This gear takes the motor's torque into a robot joint's planetary stage. The ring gear, 96 teeth, stands still, the planet carrier is the output, and the ratio is 9 to 1.

Distances are from the rotor's front face, forward.
- Three planets: 42 teeth, module 1, 20°, profile shift -0.35, on a 27 mm radius. Their teeth lie from 3.4 to 13.4 mm.
- The carrier's rear plate, from 0.6 to 2.8 mm, has a 38 mm hole to pass through.
- Rotor: aluminium, with a 10 mm bore 13.5 mm deep. From 5.3 mm down, a ball bearing sits on the 15 mm journal round that bore, and its seat must not swell.
- A 3 mm sensing rod, which turns with the output, passes through the middle.
- Output torque 120 N m at peak, at 95% efficiency; up to 1,800 rpm at the motor.
- Grease; 80 a year.

Nine to one with a fixed 96-tooth ring means 96 / 8 = 12 teeth. So few would be undercut, and a shift of +0.35, which the planets mirror, prevents that.

The gear carries 120 / 9 / 0.95 = 14 N m. Shared by three planets at 6 mm radius, that is 780 N a tooth, on a flank that meets two or three planets each turn. Hence 16MnCr5, hobbed and case-hardened. The teeth run 13.5 mm, from the rotor's face past the planets' far side, and their tips, 14.7 mm across, pass the plate's hole with ease.

Gear and shank are one piece, since a 10.2 mm root circle leaves no room for a separate shaft. The 3.4 mm bore clears the rod by 0.2 mm all round. The shank then sees 14,000 / 194 = 72 MPa in torsion.

Only the first 5 mm of the shank is knurled, ahead of the bearing. The 7 mm behind it is ground to 9.99 mm: it centres the gear and doesn't stretch the journal.

The model, in CadQuery:

```python
"""Large sun gear. z points forward from the joint's output face, so the rotor's front face lies at z = -29.5."""

from math import acos, cos, degrees, pi, radians, sin, tan
import cadquery as cq

PRESS = 0.04
PILOT_PLAY = 0.01  # off the sun's ground pilot
KNURL = 5  # length of a straight knurl; it rises 0.1 a side over the size that is drawn
LEAD_IN = 0.5

MODULE = 1.0
FACE = 10  # tooth width
SHANK = 10  # the sun's, in the rotor

SUN_TEETH = 12
PRESSURE_ANGLE, SHIFT, BACKLASH = 20, 0.35, 0.04
WALL_Z = -16
CARRIER_Z, THRUST_WASHER, PLANET_PLAY, CARRIER_PLATE = -15.5, 0.5, 0.2, 2.2
SUN_SHANK = 12
SUN_BORE = 3.4

CARRIER_END = CARRIER_Z - FACE - 2 * THRUST_WASHER - PLANET_PLAY - CARRIER_PLATE  # back of the carrier plate
WEB = CARRIER_END - 0.6  # front of the rotor


def polar(radius, angle):
    return radius * cos(radians(angle)), radius * sin(radians(angle))


def at_z(z):
    return cq.Workplane("XY", origin=(0, 0, z))


def teeth(plane, module, count, shift, root, tip, thinner, phase):
    """Involute outline between the radii root and tip, with a tooth at the angle phase."""
    alpha = radians(PRESSURE_ANGLE)
    base = module * count / 2 * cos(alpha)
    half = (pi / 2 + 2 * shift * tan(alpha) - thinner / module) / count + tan(alpha) - alpha
    foot = max(base, root)
    halfway = 0.6 * foot + 0.4 * tip

    def spot(r, way, middle):
        pressure = acos(min(base / r, 1))
        return polar(r, middle + way * degrees(half - tan(pressure) + pressure))

    outline = plane.moveTo(*spot(root, -1, phase))
    for k in range(count):
        middle = phase + 360 * k / count
        if foot > root:
            outline = outline.lineTo(*spot(foot, -1, middle))
        outline = (
            outline
            .threePointArc(spot(halfway, -1, middle), spot(tip, -1, middle))
            .threePointArc(polar(tip, middle), spot(tip, 1, middle))
            .threePointArc(spot(halfway, 1, middle), spot(foot, 1, middle))
        )
        if foot > root:
            outline = outline.lineTo(*spot(root, 1, middle))
        outline = outline.threePointArc(
            polar(root, middle + 180 / count), spot(root, -1, middle + 360 / count)
        )
    return outline.close()


def tip_diameter(module, count, shift):
    return module * (count + 2 + 2 * shift)


tip = tip_diameter(MODULE, SUN_TEETH, SHIFT) / 2
end = WEB - SUN_SHANK

wheel = teeth(
    at_z(WEB), MODULE, SUN_TEETH, SHIFT, tip - 2.25 * MODULE, tip, BACKLASH, 180 / SUN_TEETH
).extrude(WALL_Z - WEB)

# A knurl under the teeth takes the rotor's torque; the pilot below it centres the sun
# and leaves the bearing journal round it unstrained.
knurl = at_z(WEB - KNURL).circle((SHANK + PRESS) / 2).extrude(KNURL)
pilot = (
    at_z(end)
    .circle((SHANK - PILOT_PLAY) / 2)
    .extrude(SUN_SHANK - KNURL)
    .faces("<Z")
    .edges()
    .chamfer(LEAD_IN)
)
bore = at_z(end).circle(SUN_BORE / 2).extrude(WALL_Z - end)

sun = wheel.union(knurl).union(pilot).cut(bore)

result = sun
```
